Design the end wheel of a rubber track on a small carrier. The belt's inner face must run 78 mm from the axle. Two rows of guide lugs, 28 mm apart and 24 high, keep the belt in line. Between them the belt has sprocket pockets 10 mm wide, which the wheel must not drop into.

It turns on two 6204 bearings (20 x 47 x 14) with a 13.8 mm spacer between their inner rings. Outside them sit collars, 28 mm in diameter next to the bearing, whose 36 mm shoulders stand 53.8 mm apart.

Loads at the rim: 1.9 kN radial, and 1.5 kN sideways when the machine turns on the spot. Speed about 80 rpm, in grit and water. Fitters must be able to change the bearings. We need 400 a year.

Four hundred a year suits a sand casting in ductile iron, turned all over and zinc plated. The disc is nearly solid, 24 mm thick at the hub and 22 at the rim, so it has no spokes or pockets that pack with mud.

The 22 mm rim has 3 mm of play to each row of lugs. After 1 mm edge chamfers the tread is 20 wide and bridges the pockets with 5 mm on each side.

The hub is 60 mm across and 52 wide, 0.9 mm short of each collar's shoulder. The outer rings turn under the load, so their seat is tight at 46.99 mm. They go in from one side against a lip with a 41 mm bore, and a circlip holds them; both come out again on a press. Sideways load gives 1,500 x 78 / 27.8 = 4.2 kN a bearing, 5.2 with its radial share, under the static rating of 6.5 kN.

The model, in OpenSCAD:

```openscad
// Wheel.

$fn = 240;

WHEEL_D = 156;
RIM_W = 22;
RIM_EDGE = 1;
HUB_D = 60;
HUB_W = 52;
HUB_LIP_D = 41;
WEB_W = 24;
HUB_BLEND_R = 6;
WHEEL_BEARING = [20, 47, 14];  // 6204: bore, outside, width
WHEEL_SEAT_D = 46.99;
WHEEL_CLIP = [49.5, 1.85];  // groove for DIN 472 47
SPACER_L = 13.8;

WHEEL_SEAT = SPACER_L / 2 + WHEEL_BEARING[2];

// Arc where the hub blends into the sloping web, from the hub outwards.
function hub_blend(steps = 24) =
    let (
        run = WHEEL_D / 2 - 10 - HUB_D / 2,
        drop = (WEB_W - RIM_W) / 2,
        slope = atan2(drop, run),
        r = HUB_BLEND_R,
        x = HUB_D / 2 + r,
        z = WEB_W / 2 - r * drop / run + r / cos(slope)
    )
    [for (i = [0:steps])
        let (a = 180 + (90 - slope) * i / steps)
        [x + r * cos(a), z + r * sin(a)]];

// One face of the wheel, from the hub to the rim.
function wheel_face() = concat(
    hub_blend(),
    [[WHEEL_D / 2 - 10, RIM_W / 2]]
);

TURNED_HUB = [[HUB_D / 2 - 1, HUB_W / 2], [HUB_D / 2, HUB_W / 2 - 1]];

// Half section of the wheel: radius, height.
module wheel_section() {
    d = WHEEL_D;
    seat = WHEEL_SEAT_D / 2;
    groove = WHEEL_CLIP[0] / 2;
    end = HUB_W / 2;
    face = concat(
        TURNED_HUB,
        wheel_face(),
        [[d / 2 - RIM_EDGE, RIM_W / 2], [d / 2, RIM_W / 2 - RIM_EDGE]]
    );

    polygon(concat(
        [[HUB_LIP_D / 2, -end]],
        [for (p = face) [p[0], -p[1]]],
        [for (i = [len(face) - 1:-1:0]) face[i]],
        [
            [seat + 1, end],
            [seat, end - 1],
            [seat, WHEEL_SEAT + WHEEL_CLIP[1]],
            [groove, WHEEL_SEAT + WHEEL_CLIP[1]],
            [groove, WHEEL_SEAT],
            [seat, WHEEL_SEAT],
            [seat, -WHEEL_SEAT],
            [HUB_LIP_D / 2, -WHEEL_SEAT]
        ]
    ));
}

rotate_extrude() wheel_section();
```
